Hidden at the top rear of a bathroom cabinet, this piece ties the sides together, supports the rear of the basin top and anchors the cabinet to the wall. The sides are 546 mm apart; a 4 mm back panel lies between the piece and the wall and is screwed to it at 70 and 210 mm either side of the centre, faucet nuts come within 47 mm of the wall, and the pipe opening starts 87 mm below the top. Studs are 406 mm apart, and a pull on the basin rim puts up to 100 N on each of two wall fixings; at both ends a corner block 30 mm high, flush with the top, covers the front face from 52 to 83 mm off the side and sends in a screw at 45 degrees, 64 mm from the side and 15 below the top. Up to 1,100 N may press on its upper edge, and the yearly need is 2,000.

The wall screws settle the height. At 406 mm pitch they sit 70 mm from each side, exactly where the corner blocks are, so they must pass below them. I centre them 52 mm down, so their countersinks clear the blocks by 17 mm, and make the piece 70 mm high, which leaves 13 mm of wood beneath and stays above the pipe opening.

It is planed beech, 18 mm thick. A 100 N pull, 70 mm from the side, bends it by only 100 x 70 / 3,240 = 2.2 MPa, even across the countersink. The full 1,100 N at mid-span gives 1,100 x 546 / 4 / 14,700 = 10 MPa.

The wall holes are 5.5 mm, countersunk in front for 5 mm screws. Two 6 mm dowels in each end, 54 mm apart, join the sides. Four pilots at mid-height take the back panel's screws, 12 mm deep.

The model, in OpenSCAD:

```openscad
// Upper stretcher.

$fn = 96;

CAB_W = 582;
BOARD = 18;  // thickness of boards and rails
EASE = 1;    // radius of their edges
BACK_T = 4;
STRETCHER_H = 70;
WALL_PITCH = 406;
WALL_DROP = 52;
BACK_SCREW_X = [-210, -70, 70, 210];
INNER_W = CAB_W - 2 * BOARD;
DOWEL_D = 6;
DOWEL_L = 30;
DOWEL_IN_SIDE = 12;
DOWEL_EDGE = 8;

BACK_SCREW_LENGTH = 16;
BACK_SCREW_PILOT = 2.5;
BLOCK_SCREW_LENGTH = 30;
BLOCK_SCREW_PILOT = 2.8;
WALL_SCREW_D = 5;
WALL_SCREW_CLEAR = 5.5;
APRON_H = 30;
BLOCK_L = 96;     // mean length
BLOCK_T = 22;     // thickness
BLOCK_SEAT = 14;  // wood under a screw's head
SIDES = [-1, 1];
eps = 0.01;

function dowel_rows(height) = [-height / 2 + DOWEL_EDGE, height / 2 - DOWEL_EDGE];

// A corner block's screws run square to the block, and so aslant into the rail.
module block_pilot(at, side) {
    translate(at)
        rotate([-90, 0, -45 * side])
            cylinder(d = BLOCK_SCREW_PILOT, h = 2 * (BLOCK_SCREW_LENGTH - BLOCK_SEAT), center = true);
}

UPPER_DOWELS = dowel_rows(STRETCHER_H);
BLOCK_SCREW_AT = sqrt(2) * ((BLOCK_L + BLOCK_T) / 2 - BLOCK_SEAT);
length = INNER_W;
thick = BOARD;
high = STRETCHER_H;
dowel_depth = DOWEL_L - DOWEL_IN_SIDE + 1;
back_depth = BACK_SCREW_LENGTH - BACK_T;

difference() {
    rotate([90, 0, 90])
        linear_extrude(height = length, center = true)
            offset(r = EASE) offset(delta = -EASE)
                square([thick, high], center = true);

    // End dowels
    for (s = SIDES, z = UPPER_DOWELS)
        translate([s * (length / 2 - dowel_depth), 0, z])
            rotate([0, 90 * s, 0])
                cylinder(d = DOWEL_D, h = dowel_depth + eps);

    // Pilot holes for the back's screws
    for (x = BACK_SCREW_X)
        translate([x, thick / 2 - back_depth, 0])
            rotate([-90, 0, 0])
                cylinder(d = BACK_SCREW_PILOT, h = back_depth + eps);

    // Pilot holes for the corner blocks
    for (s = SIDES)
        block_pilot([s * (length / 2 - BLOCK_SCREW_AT), -thick / 2, (high - APRON_H) / 2], s);

    // Countersunk clearance holes for the wall screws
    for (s = SIDES)
        translate([s * WALL_PITCH / 2, -thick / 2 - eps, high / 2 - WALL_DROP])
            rotate([-90, 0, 0]) {
                cylinder(d = WALL_SCREW_CLEAR, h = thick + 2 * eps);
                cylinder(r1 = WALL_SCREW_D + eps, r2 = 0, h = WALL_SCREW_D + eps);
            }
}
```
